Two swinging frames raise a robot's mower, and each needs a crosspiece that turns about a fixed 16 mm spindle between hull walls 372 mm apart. From the middle between the walls, two arms, 8 mm thick with ends 38 mm across, attach at 144 mm on either side; their eyes are bored to suit. Plain flanged bushes, 16 mm inside and 18 mm outside, run on the spindle at both ends. They reach 16 mm in, and their flanges are 1 mm thick. On one of the frames an actuator also pulls with 1,500 N on a 96 mm crank, 88 mm to the right. Make ten a year, all alike, for use in wet grass and dust.

Torque and bending from the crank meet in this piece, so a thick-walled tube suits it, and the spindle runs through its bore. I take S355 precision tube, 25 mm outside and 17 mm inside, turned at both ends.

The crank gives 1,500 N × 0.096 m = 144 N m, which is 60 MPa of shear. The same pull bends the tube to about 83 MPa between its bushes. Both are low for S355.

The length is 369.6 mm. With two 1 mm flanges that leaves 0.4 mm of play between the walls. Each end is bored to 18 mm for 20 mm, so the bush seats on its flange and not on the bore's floor. The rest of the bore clears the spindle by 0.5 mm all round. The arms weld on in the plain middle length, about 17 mm inboard of the bush seats.

The model, in CadQuery:

```python
"""Lift tube."""

import cadquery as cq

LEAD_IN = 0.5
HULL_Y = 190
HULL_T = 4
HULL_IN = HULL_Y - HULL_T
TUBE_D = 25
SPINDLE_D = 16
TUBE_HALF, BUSH_SEAT = HULL_IN - 1.2, 20
BUSH_16 = (16, 18, 17, 24)


def mirrored(half):
    """A half section that is alike on both sides of z = 0."""
    return half + [(d, -z) for d, z in half[::-1]]


def shaft_end(d, z, way=1, edge=LEAD_IN):
    return [(d, z - way * edge), (d - 2 * edge, z)]


def mouth(d, z, way=1, edge=LEAD_IN):
    return [(d + 2 * edge, z), (d, z - way * edge)]


profile = mirrored([
    *shaft_end(TUBE_D, TUBE_HALF),
    *mouth(BUSH_16[1], TUBE_HALF),
    (BUSH_16[1], TUBE_HALF - BUSH_SEAT),
    (SPINDLE_D + 1, TUBE_HALF - BUSH_SEAT),
])

result = (
    cq.Workplane("XZ")
    .polyline([(d / 2, z) for d, z in profile])
    .close()
    .revolve(360, (0, 0, 0), (0, 1, 0))
)
```
